- Two of these plates, 62 mm apart, hold the base pin of the hydraulic cylinder that rolls a tyre handler's body.
- Datum: the pin axis. The pin is 39.7 mm in diameter and needs 0.3 mm of play in its bore.
- The plates stand on a flat steel shelf 309 mm below the axis. The shelf runs from 193 mm on the outer side to 157 mm on the cylinder's side.
- The barrel, 102 mm in diameter, begins 100 mm from the axis and is wider than the gap. It swings from 8° below level to 17° above.
- A flag on the pin takes an M10 bolt 65 mm straight below the axis.
- Cylinder force: up to 146 kN pushing and 101 kN pulling, shared by both plates.
- Outdoor duty; 80 plates a year.

Each plate carries 73 kN, nearly sideways, 309 mm above its foot. It works as an upright cantilever, so it tapers: 96 mm wide at the eye and 320 mm at the shelf. In 25.4 mm S355 the bending stress peaks at about 60 MPa part of the way down, and is about 50 MPa at the foot.

The eye's radius of 48 mm leaves 28 mm beside the bore. The pin bears with 73,000 / (39.7 × 25.4) = 72 MPa.

On the cylinder's side the flank must stay clear of the barrel. With the foot ending 142 mm from the axis, about 20 mm remains at the lowest swing.

The outline is laser cut. The eye is cut to size after welding, in line with its partner, because welding would spoil the alignment. The M10 hole is tapped in the same jig.

The model, in CadQuery:

```python
"""Roll lug."""

import math
import cadquery as cq

T25 = 25.4
OUTER_Z = 352  # top of the shelf, measured like LUG_PIN from the axis about which the body rolls
ROLL_BORE = 40
ROLL_FLAG_TAIL = 65
LUG_PIN, LUG_RADIUS, LUG_X0, LUG_X1 = (-992, 661), 48, -1170, -850


def turned(point, degrees):
    """A point in the plane, turned about the origin."""
    c, s = math.cos(math.radians(degrees)), math.sin(math.radians(degrees))
    return point[0] * c - point[1] * s, point[0] * s + point[1] * c


def tangent(point, centre, radius, side):
    """Where the line from a point touches a circle; side 1 keeps the circle on its right."""
    away = (point[0] - centre[0], point[1] - centre[1])
    far = math.hypot(*away)
    x, y = turned((away[0] * radius / far, away[1] * radius / far), -side * math.degrees(math.acos(radius / far)))
    return centre[0] + x, centre[1] + y


foot = OUTER_Z - LUG_PIN[1]
first, last = (LUG_X0 - LUG_PIN[0], foot), (LUG_X1 - LUG_PIN[0], foot)

result = (
    cq.Workplane("XY")
    .moveTo(*first)
    .lineTo(*tangent(first, (0, 0), LUG_RADIUS, 1))
    .threePointArc((0, LUG_RADIUS), tangent(last, (0, 0), LUG_RADIUS, -1))
    .lineTo(*last)
    .close()
    .moveTo(0, 0)
    .circle(ROLL_BORE / 2)
    .moveTo(0, -ROLL_FLAG_TAIL)
    .circle(10 / 2)
    .extrude(T25 / 2, both=True)
)
```
